- The foot of a stabiliser leg, which presses on loose soil to keep a digging rover from tipping.
- It sits under the leg's end. The leg is a 25 mm wide, 30 mm deep tube with an upright 6.6 mm hole for one M6 screw from above.
- With the pad on the ground the leg slopes 6.8° nose down. Raised, the leg is level with its underside 88 mm above the floor, and 60 mm must stay clear under the pad.
- A tyre's flank is 71 mm to one side of the leg's centreline, and the tyre's front is at least 70 mm behind the pad's centre.
- Load: up to 490 N, half the loaded rover.
- Abrasive dust. Two needed for the one rover.

Loose soil wants area. An 80 mm disc spreads 490 N to about 0.1 MPa and stays 31 mm inside the line of the tyre's flank. That is still too much for loose soil. Dry sand of 16 kN/m³ with a friction angle near 32° bears only about 0.3 × 16 × 0.08 × 30 = 12 kPa at its surface under a disc this size, some 60 N. So the pad as drawn misses its load: in such sand it sinks and can let the rover tip. The disc must be 170 mm wide. That bears 0.3 × 16 × 0.17 × 30 = 24 kPa, some 550 N, once its whole sole is in the sand. The tyre's nearest corner is √(71² + 70²) = 100 mm from the pad's centre, so the wider disc clears it by 15 mm. Its sole must rise 12 mm to the rim to keep the slope given below, and the height can stay 18 mm. Before the rover digs, press the wider pad, tilted 6.8° as on the leg, into the real soil with 490 N. If it sinks more than 20 mm, about all the travel the jack has left, the rover must not dig there.

The leg is not level when the pad lands, so a flat sole would dig in with its front edge. I make the sole a shallow cone, rising 5 mm from a 12 mm flat in the middle to the rim, which is 8.4°. With the leg at 6.8°, the front of the sole then lies within 2° of the ground. Being round, the pad needs no particular position on its screw.

The top tapers from a 25 mm seat, as wide as the leg, to a rim 4 mm thick, so the metal is where the load comes in. The height is 18 mm, which leaves 70 mm under the raised pad. An M6 thread runs right through. A round, dished part is a lathe job: 6061-T6 bar, two set-ups.

The part in build123d (millimetres):

```python
"""Jack pad."""

from build123d import *

TUBE = 25
HALF = TUBE / 2
PAD_D, PAD_T, PAD_HIGH, PAD_DISH = 80, 4, 18, 5  # the sole is a shallow cone, so that its front lies nearly flat on the ground with the leg down


def outline(points, radius=0):
    """A polygon, with rounded corners if a radius is given."""
    with BuildSketch() as shape:
        with BuildLine():
            Polyline(*points, close=True)
        make_face()
        if radius:
            fillet(shape.vertices(), radius)
    return shape.sketch


def turned(profile):
    """A round piece about z from its half section of (radius, z)."""
    with BuildPart() as piece:
        with BuildSketch(Plane.XZ):
            add(outline(profile))
        revolve(axis=Axis.Z)
    return piece.part


def jack_pad_profile():
    """From the leg's underside downward."""
    rim = PAD_DISH - PAD_HIGH
    return [(0, -PAD_HIGH), (6, -PAD_HIGH), (PAD_D / 2, rim), (PAD_D / 2, rim + PAD_T), (HALF, 0), (0, 0)]


with BuildPart() as pad:
    add(turned(jack_pad_profile()))
    Hole(3)  # tapped M6

result = pad.part
```
